We need the front housing of a self-sealing coolant coupling: the tube in which the valve slides and into which the other half's nose plugs. Take its front face as zero and measure backward.

The nose is 10.9 mm across and enters up to 10.25 mm. It must be sealed before it is 2 mm in, because the valve then opens. The valve ring is also 10.9 mm, with a 10.7 mm land over its first 1.8 mm, which must be sealed when shut. Its own O-ring (1 mm cord, groove floor 9.4 mm) slides from 3.35 to 13.6 mm.

Behind sits the adapter: 14.2 mm seal bore from 7.9 to 10.9 mm, M14x1 female thread to 16.2 mm, stop face at 17.7 mm. A sleeve of 16.5 mm bore turns round the front. Its inner rib, 14.7 mm bore, lies from 5.55 to 7.05 mm and pulls forward with 600 N.

Inhibited glycol, up to 60 bar. A workshop must be able to unscrew the part through the sleeve's mouth. Yearly need: 5,000.

The 11 mm bore serves nose and valve ring alike. A groove 0.6 mm behind the face holds the mouth O-ring. Its 12.5 mm floor squeezes a 1 mm cord by 20% on the nose, but only 10% on the ring's smaller land, which keeps drag low.

The front barrel is 16.35 mm across and 5.5 mm long. Its rear shoulder takes the sleeve's rib on 35 mm², 17 MPa at 600 N. Behind it, a 14.1 mm tube carries the joint O-ring, squeezed 25%, then a thread relief and the M14x1 thread. The relief leaves a 0.8 mm wall of 30 mm². It carries the 600 N and another 200 N from 60 bar behind the joint O-ring, and sees 27 MPa.

Four notches, 3 mm wide and 3 mm deep, take a castle key from the front. They stop 0.85 mm outside the mouth groove.

I turn it from 6061-T6 bar with the fitting diameters in one chucking, so that bore, barrel and thread run true. The notches are milled, the part is hard anodised, and the seal bore is polished last.

The part in OpenSCAD (millimetres):

```openscad
// Body.

$fn = 96;

EDGE = 0.2;  // broken edges
LEAD = 0.25;  // lead-in for an O-ring, a side and along
LEAD_L = 0.6;
GLAND = 0.8;
STATIC_GLAND = 0.75;
GLAND_W = 1.3;
PLAY = 0.1;  // of the valve's fits; the anodising takes half
SLEEVE_BORE = 16.5;
SEAL_BORE = 14.2;
JOINT_THREAD = 14;
JOINT_CHAMFER = 0.6;
RELIEF_W = 1.5;
BODY_SEAT = 4.5;
FACE_AT = -13.2;  // the front face; it and BODY_SEAT, the stop face, are measured from a datum on the adapter
BARREL_D = SLEEVE_BORE - 0.15;
BARREL_L = 5.5;
BARREL_EDGE = 0.1;
BORE = 11;
NOTCHES = 4;  // for a castle key through the sleeve's mouth
NOTCH_W = 3;
NOTCH_L = 3;
NOTCH_FLOOR = 7.1;
NOTCH_R = 0.8;
MOUTH_EDGE = 0.3;
MOUTH_SEAL_AT = 0.6;
JOINT_SEAL_AT = 8.1;
JOINT_LAND = 0.9;  // a full land parts the seal's groove from the thread's relief
JOINT_RELIEF_D = 12.6;
BODY_L = BODY_SEAT - FACE_AT;
RING_D = BORE - PLAY;
JOINT_PILOT_D = SEAL_BORE - PLAY;
MOUTH_SEAL_D = RING_D + 2 * GLAND;
JOINT_SEAL_D = SEAL_BORE - 2 * STATIC_GLAND;
JOINT_RELIEF_AT = JOINT_SEAL_AT + RELIEF_W + JOINT_LAND;

// outlines as [diameter, z]
BODY_OUTSIDE = [
    [BARREL_D - 2 * EDGE, 0],
    [BARREL_D, EDGE],
    [BARREL_D, BARREL_L - BARREL_EDGE],
    [BARREL_D - 2 * BARREL_EDGE, BARREL_L],
    [JOINT_PILOT_D, BARREL_L],
    [JOINT_PILOT_D, JOINT_RELIEF_AT],
    [JOINT_THREAD, JOINT_RELIEF_AT + RELIEF_W],
    [JOINT_THREAD, BODY_L - JOINT_CHAMFER],
    [JOINT_THREAD - 2 * JOINT_CHAMFER, BODY_L]
];
BODY_INSIDE = [
    [BORE + 2 * MOUTH_EDGE, 0],
    [BORE, MOUTH_EDGE],
    [BORE, BODY_L - LEAD_L],
    [BORE + 2 * LEAD, BODY_L]
];

eps = 0.01;

// The half section between two outlines.
module section(outside, inside) {
    back = [for (i = [len(inside) - 1:-1:0]) inside[i]];
    polygon([for (p = concat(outside, back)) [p[0] / 2, p[1]]]);
}

// A square groove from a face to its floor, to cut from the half section.
module groove(face_d, floor_d, at, width) {
    depth = abs(floor_d - face_d) / 2;
    translate([face_d / 2 - depth, at])
        square([2 * depth, width]);
}

module notches() {
    for (i = [0:NOTCHES - 1])
        rotate(i * 360 / NOTCHES)
            translate([NOTCH_FLOOR + NOTCH_W / 2, 0, -eps])
                linear_extrude(NOTCH_L + eps)
                    offset(r = NOTCH_R)
                        offset(delta = -NOTCH_R)
                            square(NOTCH_W, center = true);
}

module body() {
    difference() {
        rotate_extrude()
            difference() {
                section(BODY_OUTSIDE, BODY_INSIDE);
                groove(BORE, MOUTH_SEAL_D, MOUTH_SEAL_AT, GLAND_W);
                groove(JOINT_PILOT_D, JOINT_SEAL_D, JOINT_SEAL_AT, RELIEF_W);
                groove(JOINT_PILOT_D, JOINT_RELIEF_D, JOINT_RELIEF_AT, RELIEF_W);
            }
        notches();
    }
}

body();
```
